- Holds the nut of the single M4 screw that locks a detachable wing panel.
- Datum: the screw's axis, and the wing's underside as height 0, in mm.
- The panel's plywood rib is 7 inboard; there is foam on the other sides.
- Nut: pronged blind nut, barrel 5.5, flange 12 across and 1.2 high, set in from above.
- Below: screw head and washer, 4.8 high, must stay inside the wing.
- Above: a plywood tongue, underside at 10. The screw's tip enters its eye.
- Room: a tube 19 ahead, a plug recess 14 behind, 17 outboard.
- Load: someone lifts the aircraft by one wing tip, 35 N sideways on the screw's tip.
- Two per aircraft, 3,000 a year.

Height decides the thickness. Between the screw's head at 4.8 and the tongue at 10 there are 5.2 mm. The nut's flange takes 1.2, so 4.0 remain. Plywood of 3 mm fits and suits the nut's prongs; laser cutting gives the outline and the hole in one pass.

The plate is 18 × 20. Across, it leaves 4 mm of wood beyond the nut's flange on each side, and it stays clear of tube and plug recess.

The 5.5 hole isn't central. It lies 7 from the rib, where the screw is, which leaves 1 mm between flange and rib. The other 11 mm reach outboard and are glued into the foam. This longer side resists tilting when the tongue pulls the screw's tip sideways with 35 N.

The part in CadQuery (millimetres):

```python
"""Lock plate. The origin is the middle of its underside, 5 above the wing's underside; x points outboard, z up, and the screw's axis is at x = -2."""

import cadquery as cq

PLY = 3
JOINT_X = 290
RIB_OUT = JOINT_X + PLY
RETAINER_X = 300
LOCK_PLATE = (18, 20)
BLIND_NUT = {3: (9, 4.2), 4: (12, 5.5)}
holes = [(RETAINER_X - RIB_OUT - LOCK_PLATE[0] / 2, 0, BLIND_NUT[4][1])]
thick = PLY

flat = cq.Workplane("XY").rect(*LOCK_PLATE).extrude(thick)
for x, y, diameter in holes:
    flat = flat.cut(cq.Workplane("XY").center(x, y).circle(diameter / 2).extrude(thick))

result = flat
```
